Each rotor of a spraying drone has two folding blades. Their pivots stand in a holder below and need a second support above the blades, which is this part.

From the shaft's axis, with x through both pivots:
- Pivots at x = ±33 mm. Each ends in a spigot 7.95 mm wide and 2.8 mm high, above a 10 mm shoulder. An M6 screw with a 10.5 mm head goes into each.
- The holder's central boss, 31 mm along x and 32 mm wide, is level with the shoulders.
- Four M4 screws pass down through the boss on a radius of 15.5 mm, at 45 degrees to x.
- The shaft's end, 9.95 mm wide, stops 0.4 mm below the shoulders.
- At 3,900 rpm each blade pulls outward with 3.8 kN, of which about 2.1 kN reaches this support.
- Outdoors, wet with farm chemicals; 1,800 a year.

The two pulls are equal and opposite, so the part is in essence a flat tie between two holes. I cut it by laser from 3 mm 6061 and anodise it. Three millimetres also stands 0.2 mm above the spigots, so the M6 heads clamp the plate on the shoulders and not on the spigots' ends.

The outline is 90 mm long, 32 mm wide over the boss and narrower towards the rounded ends. Beside a pivot hole 19.5 x 3 mm remains, and 2.1 kN makes about 36 MPa. The spigot bears on the hole with roughly 105 MPa, which 6061-T6 takes.

The fit decides how the pull is shared, and a laser's edge is too rough for it. The two pivot holes are therefore reamed to 8 mm in a jig. The others only need clearance: 4.5 mm for the screws and 10.5 mm over the shaft.

The model, in FreeCAD:

```python
"""Holder plate."""

import math
import FreeCAD as App
import Part
from FreeCAD import Vector

CLEAR = {3: 3.4, 4: 4.5, 6: 6.6}  # clearance holes
STUB_D = 10
HOLDER_W = 32
HOLDER_NOSE = 12
HOLDER_BOLT_R = 15.5
PIVOT_R = 33
ROOT_D = 34
HOLDER_PLATE_T = 3
SPIGOT_HOLE = 8
BOSS_L = 2 * PIVOT_R - ROOT_D - 1


def polar(r, angle):
    return r * math.cos(math.radians(angle)), r * math.sin(math.radians(angle))


def drill(shape, d, spots, zs):
    return shape.cut([Part.makeCylinder(d / 2, zs[1] - zs[0], Vector(x, y, zs[0])) for x, y in spots])


HOLDER_BOLTS = [polar(HOLDER_BOLT_R, 45 + 90 * k) for k in range(4)]
PIVOTS = [(PIVOT_R, 0), (-PIVOT_R, 0)]


def holder_blank():
    nose = PIVOT_R + HOLDER_NOSE
    shoulder = BOSS_L / 2 + 2
    points = [
        Vector(nose, HOLDER_NOSE, 0),
        Vector(shoulder, HOLDER_W / 2, 0),
        Vector(-shoulder, HOLDER_W / 2, 0),
        Vector(-nose, HOLDER_NOSE, 0),
        Vector(-nose, -HOLDER_NOSE, 0),
        Vector(-shoulder, -HOLDER_W / 2, 0),
        Vector(shoulder, -HOLDER_W / 2, 0),
        Vector(nose, -HOLDER_NOSE, 0),
    ]
    plan = Part.Face(Part.makePolygon(points + points[:1]))
    blank = plan.extrude(Vector(0, 0, HOLDER_PLATE_T))
    corners = [e for e in blank.Edges if abs(e.Vertexes[0].Z - e.Vertexes[-1].Z) > HOLDER_PLATE_T / 2]
    return blank.makeFillet(10, corners)


plate = holder_blank()
plate = drill(plate, STUB_D + 0.5, [(0, 0)], (0, HOLDER_PLATE_T))
plate = drill(plate, CLEAR[4], HOLDER_BOLTS, (0, HOLDER_PLATE_T))
plate = drill(plate, SPIGOT_HOLE, PIVOTS, (0, HOLDER_PLATE_T))

result = plate
Part.show(result)
```
